- A robot carriage runs along a steel beam. Over one stretch, an inductive switch on the carriage must report without a break that the arm is clear of the moulding machine. This part is what the switch sees.
- Datum: the beam's flat top face and its centreline.
- Stretch: 1,000 mm long.
- Switch: M12 barrel, 4 mm rated range, looking down. It travels 24 mm in front of the centreline, its face 12.0 mm above the beam.
- A gear on the carriage passes over the same strip, its underside 13.6 mm above the beam. A 28 mm washer under the gear, centred on the centreline, hangs lower.
- Targets for other switches begin 38 mm in front of the centreline.
- No load. Dusty, warm hall.
- Yearly need: 120.

An inductive switch sees steel best, so this is a length of S235 flat bar, 15.875 × 9.525 mm, sawn to 1,000 mm and zinc-plated. The stock height leaves a gap of 12.0 − 9.5 = 2.5 mm to the switch, well inside its 4 mm range, and 4 mm under the passing gear. No face has to be milled.

Centred under the switch, the bar covers the 12 mm barrel with 2 mm to spare on each side. It ends 16 mm from the centreline, which clears the washer's 14 mm radius, and leaves 6 mm to the other targets.

Five M4 screws at 237.5 mm pitch hold it flat along its length. Their heads sit in counterbores 4.5 mm deep, half a millimetre below the surface, so nothing stands up toward the switch or the gear.

The model, in CadQuery:

```python
"""Zone bar. The origin is the middle of its underside: on the beam's top face, 24 mm in front of the beam's centreline."""

import cadquery as cq

CLEARANCE = {3: 3.4, 4: 4.5, 5: 5.5, 6: 6.6, 8: 9, 10: 11, 12: 13, 20: 22}
COUNTERBORE = {4: 8, 5: 9.5, 6: 11, 8: 14.5, 10: 17.5}
FLAG_W = 15.875
FLAG_H = 9.525
FLAG_HOLES = 25
FLAG_SINK = 4.5
ZONE_L = 1000
ZONE_HOLES = 5

bar = (
    cq.Workplane("XY")
    .box(ZONE_L, FLAG_W, FLAG_H, centered=(True, True, False))
    .faces(">Z")
    .workplane()
    .rarray((ZONE_L - 2 * FLAG_HOLES) / (ZONE_HOLES - 1), 1, ZONE_HOLES, 1)
    .cboreHole(CLEARANCE[4], COUNTERBORE[4], FLAG_SINK)
)

result = bar
```
